- Closes the screw hole in a dark, curved trim panel so that it looks finished, yet can be prised out for service.
- Datum: the floor of the hole, on its axis.
- Hole: 13 mm across at the floor, widening by 0.5° a side toward the outside.
- The panel's outer face cuts the hole at a slant, about 8 mm above the floor on one side and 19 mm on the other. The plug should end flush with it.
- On the floor sits a pan-head screw, its head 5.5 mm across and 2.4 mm high.
- It carries no load, but shouldn't fall out when the machine is carried.
- 60,000 needed each year.

A rigid plug would need a tight tolerance on the hole or a clip. A soft one can be made oversize, so I mould it in TPE at 13.4 mm, 3% over the hole at the floor. To leave its mould, the plug narrows outward by 0.5° a side while the hole widens, so the squeeze falls from 0.39 mm at the floor to nothing about 11 mm up. Friction on this lower part keeps the plug in: against a slope of 0.5° a coefficient of 0.01 is enough, and TPE on plastic has far more. It can still be prised out. At the rim on the tall side, a gap of about 0.14 mm remains.

It is hollow from below. The 9.6 mm core clears the 5.5 mm screw head and leaves a side wall of about 1.9 mm, which gives way as the plug goes in. The roof is 2.0 mm thick and follows the panel's curve, so the face is flush all round. The slanted face also means that it fits in one position only.

The mould parts at the open end, where the gate's scar is hidden at the bottom of the hole.

The part in CadQuery (millimetres):

```python
"""Panel plug, drawn in place on the machine's head, whose curve the panel follows: the hole's floor is at z = 68, its axis at x = 91, y = 0, and z points outward."""

import math
import cadquery as cq

DRAFT = 0.7
STRETCH = 0.03
HEAD_HALF, HEAD_HIGH, HEAD_FRONT, HEAD_REAR = 118, 123, 105, 95
PLAN_FULL, SIDE_FULL, SEAM_DRAFT = 2.6, 2.9, 1.0  # 2 would be an ellipse
PANEL_GAP, PANEL_OUT = 0.15, 2.0
PLUG_X, PLUG_D, PLUG_Z = 91, 13, 68


def sin(angle):
    return math.sin(math.radians(angle))


def cos(angle):
    return math.cos(math.radians(angle))


def tan(angle):
    return math.tan(math.radians(angle))


def post(d, at, z0, z1, draft=DRAFT):
    """A round post or core pin of diameter d at z0, which narrows toward z1; a negative draft widens it."""
    high = z1 - z0
    return cq.Workplane(obj=cq.Solid.makeCone(d / 2, d / 2 - high * tan(draft), high, cq.Vector(*at, z0), cq.Vector(0, 0, 1)))


def squircle(angle, full):
    reach = (abs(cos(angle)) ** full + abs(sin(angle)) ** full) ** (-1 / full)
    return reach * cos(angle), reach * sin(angle)


def skin(side, grow=0.0):
    """The front (1) or rear (-1) half of the head's body, lofted through level sections; it runs a little past the seam."""
    deep, half = (HEAD_FRONT if side > 0 else HEAD_REAR) + grow, HEAD_HALF + grow
    plan = [(half * x - math.copysign(1, x) * abs(x) ** 3 * deep * z * tan(SEAM_DRAFT), side * deep * z) for z, x in (squircle(a, PLAN_FULL) for a in range(-90, 91, 10))]
    plan = [(-half - 0.2, -side * 12), *plan, (half + 0.2, -side * 12)]
    sections = []
    for wide, high in (squircle(a, SIDE_FULL) for a in range(-77, 78, 7)):
        points = [cq.Vector(x * wide, high * (HEAD_HIGH + grow), z * wide) for x, z in plan]
        sections.append(cq.Wire.assembleEdges([cq.Edge.makeSpline(points), cq.Edge.makeLine(points[-1], points[0])]))
    return cq.Workplane(obj=cq.Solid.makeLoft(sections))


at = (PLUG_X, 0)
plug = (
    post(PLUG_D * (1 + STRETCH), at, PLUG_Z, 100, 0.5)
    .intersect(skin(1, PANEL_OUT))
    .cut(post(PLUG_D - 3.4, at, PLUG_Z, 100, 0.5).intersect(skin(1, PANEL_GAP)))
)

result = plug
```
